Inside a mower's camera tower, stray light from the camera's own emitter and from a head light above must not reach the lenses by way of the window pane. The part fills the space between the camera's face, 58 x 24 mm, and the pane about 5 mm ahead of it, which leans by 1°. Measured from the middle eye, the camera has eyes of 12 mm diameter at 17 mm to each side, standing 4 mm proud, and one of 8 mm in the middle, 2 mm proud. The flat of the pane leaves 68 x 34 mm. The mower shakes, and the tower gets warm in the sun. Yearly need: 20,000.

A light seal between two faces that aren't quite parallel should be soft. Black self-adhesive foam, 7 mm thick, is squeezed to about 5 mm. It stays in touch with the pane over the 1° lean and while the mower shakes, and presses only lightly on the camera.

The piece is flat with straight holes, so a steel-rule die cuts it from sheet. The three holes have the diameters of the eyes, 12, 8 and 12 mm, and so locate the foam as it is stuck on.

At 60 x 26 mm it covers the camera's whole face and stays clear of the window's side walls. This leaves 7 mm of foam between neighbouring holes and at least 7 mm to the edge, enough to block light and to be handled without tearing.

The part in OpenSCAD (millimetres):

```openscad
// Camera baffle. Black foam between camera and pane; it keeps the emitter's light and the head light's out of the lenses.

$fn = 96;

CAMERA_EYES = [[-17, 12], [0, 8], [17, 12]];  // x, diameter
BAFFLE = [60, 26, 4];  // width, height, corner radius
BAFFLE_T = 7;
eps = 0.01;

module oblong(w, h, r) {
    offset(r) square([w - 2 * r, h - 2 * r], center = true);
}

difference() {
    linear_extrude(BAFFLE_T) oblong(BAFFLE[0], BAFFLE[1], BAFFLE[2]);
    for (eye = CAMERA_EYES)
        translate([eye[0], 0, -eps]) cylinder(d = eye[1], h = BAFFLE_T + 2 * eps);
}
```
